A servo's lead leaves its metal case through a notch in the end wall, and something has to keep the edge off the wires. The lead is three 1 mm wires side by side, 3 mm wide.

Take the middle of the notch, on the wall's outer face, as the datum. The notch is 4.4 mm wide and 2.2 mm high, and the wall is 0.8 mm thick. It is open at the top until the case is closed; the upper half then lies flat across it. Inside, the circuit board lies 0.1 mm below the notch's floor, and 5.7 mm of width is free 0.2 mm behind the wall. Outside, it may stand out by up to 1 mm and be 6 mm wide.

The lead gets tugged by hand and bent in fitting. The case is used dry. It goes in with the lead already through it. 10,000 a year.

A soft piece needs no play, so the middle is the notch's exact size, 4.4 x 2.2 mm. It is injection moulded in TPE, parted through the middle.

A flange on each side, 0.5 mm thick and 5.4 mm wide, overlaps the wall by 0.5 mm left and right, which holds it against a tug. The waist between them is 1 mm long, for a wall of 0.8, which lets it drop in easily. The flanges are no higher than the waist: the board lies just below inside, and the upper half of the case closes flat on top.

The lead's slot is 3 mm wide but only 0.8 mm high, so it squeezes the 1 mm wires by 0.2 mm and grips them. A slide forms it straight through. Outside, only the 0.5 mm flange shows.

The part in OpenSCAD (millimetres):

```openscad
// Grommet. The origin is the middle of its waist, 0.5 mm inside the wall's outer face; x points out along the lead, z up.

$fn = 96;

GROMMET_W = 4.4;
GROMMET_H = 2.2;
GROMMET_WAIST = 1;
GROMMET_FLANGE_W = 5.4;
GROMMET_FLANGE_T = 0.5;
LEAD_D = 1;
GROMMET_SLOT = [3 * LEAD_D, 0.8 * LEAD_D];  // grips the lead

module slot(size) {
    hull()
        for (side = [-1, 1])
            translate([side * (size[0] - size[1]) / 2, 0])
                circle(d = size[1]);
}

module grommet() {
    difference() {
        linear_extrude(GROMMET_H, center = true) {
            // the waist runs into the middle of both flanges
            square([GROMMET_WAIST + GROMMET_FLANGE_T, GROMMET_W], center = true);
            for (side = [-1, 1])
                translate([side * (GROMMET_WAIST + GROMMET_FLANGE_T) / 2, 0])
                    square([GROMMET_FLANGE_T, GROMMET_FLANGE_W], center = true);
        }
        rotate([90, 0, 90])
            linear_extrude(2 * GROMMET_W, center = true)
                slot(GROMMET_SLOT);
    }
}

grommet();
```
